- Connects a gearmotor to a robot's drive wheel. Distances run outward from the motor's face.
- Motor shaft: 6 mm, ending at 22 mm. Its last 12 mm have a flat, 5.4 mm across. A 12 mm round boss stands out to 6.5 mm and does not turn.
- Wheel: hexagon socket for 12 mm across flats, 5 mm deep, with its floor at 29 mm. An M4 screw, 8 mm long, comes through that 2 mm floor on the axis and must hold the wheel on.
- Torque: up to 0.40 N m, both ways. Wheel load: up to 25 N.
- Wheel and coupler must come off with hand tools.
- Two a year.

The wheel wants a 12 mm hexagon, and brass bar is sold in that section. The driving flats come with the stock, and only sawing, turning, one cross hole and two threads remain. C360 cuts cleanly and takes small threads well.

The coupler is 22 mm long. It starts 7 mm from the motor's face, half a millimetre clear of the fixed boss, and ends at the socket's floor.

From the motor side a 6 mm bore runs 15.5 mm deep for the 15 mm of shaft inside it. From the wheel side comes the M4 thread. The wheel screw reaches 6 mm in and stops 1 mm short of the shaft, so it clamps the wheel and does not push on the motor.

An M3 set screw sits 6 mm from the inner end, which is 3 mm past the start of the shaft's flat. The wall there is 3 mm, enough for six turns of thread. Both ends are chamfered so the wheel slides on easily.

The part in build123d (millimetres):

```python
"""Coupler. 12 mm wheel hexagon on the 6 mm flatted shaft.

z runs outward from the coupler's inner end, which lies 7 mm from the motor's face.
"""

from math import radians, tan
from build123d import *

M3 = 3
LEAD_IN, EDGE_BREAK, DRILL_POINT = 0.5, 0.3, 118
SHAFT_D = 6
COUPLER_FLATS = 12
COUPLER_LENGTH = 22
COUPLER_BORE_DEPTH = 15.5
COUPLER_DRILL_D = 5.8
COUPLER_DRILL_DEPTH = 16
SET_SCREW_AT = 6
WHEEL_THREAD = 4
CUT = Mode.SUBTRACT


def cross_rounds(d, y, spots=((0, 0),), mode=Mode.ADD):
    """Round bosses or holes along y, at spots in x and z."""
    with Locations(*[(x, sum(y) / 2, z) for x, z in spots]):
        Cylinder(d / 2, abs(y[1] - y[0]), rotation=(90, 0, 0), mode=mode)


def hexagon(flats, plane):
    with BuildSketch(plane) as sketch:
        RegularPolygon(flats / 2, 6, major_radius=False)
    return sketch.sketch


def lathe_profile(*points):
    """Half a section in radius and height."""
    with BuildSketch(Plane.XZ) as sketch:
        Polygon(*points, align=None)
    return sketch.sketch


flat, corner = COUPLER_FLATS / 2, COUPLER_FLATS / 2 + 1
bore, drilled, tapped = SHAFT_D / 2, COUPLER_DRILL_D / 2, WHEEL_THREAD / 2
with BuildPart() as coupler:
    extrude(hexagon(COUPLER_FLATS, Plane.XY), COUPLER_LENGTH)
    revolve(lathe_profile((0, 0), (flat, 0), (corner, 1), (corner, COUPLER_LENGTH - 1), (flat, COUPLER_LENGTH), (0, COUPLER_LENGTH)), mode=Mode.INTERSECT)
    revolve(lathe_profile((0, 0), (bore + LEAD_IN, 0), (bore, LEAD_IN), (bore, COUPLER_BORE_DEPTH), (drilled, COUPLER_BORE_DEPTH), (drilled, COUPLER_DRILL_DEPTH),
                          (0, COUPLER_DRILL_DEPTH + drilled / tan(radians(DRILL_POINT / 2)))), mode=CUT)
    revolve(lathe_profile((0, 0), (tapped, 0), (tapped, COUPLER_LENGTH - EDGE_BREAK), (tapped + EDGE_BREAK, COUPLER_LENGTH), (0, COUPLER_LENGTH)), mode=CUT)
    cross_rounds(M3, (0, flat), [(0, SET_SCREW_AT)], CUT)

result = coupler.part
```
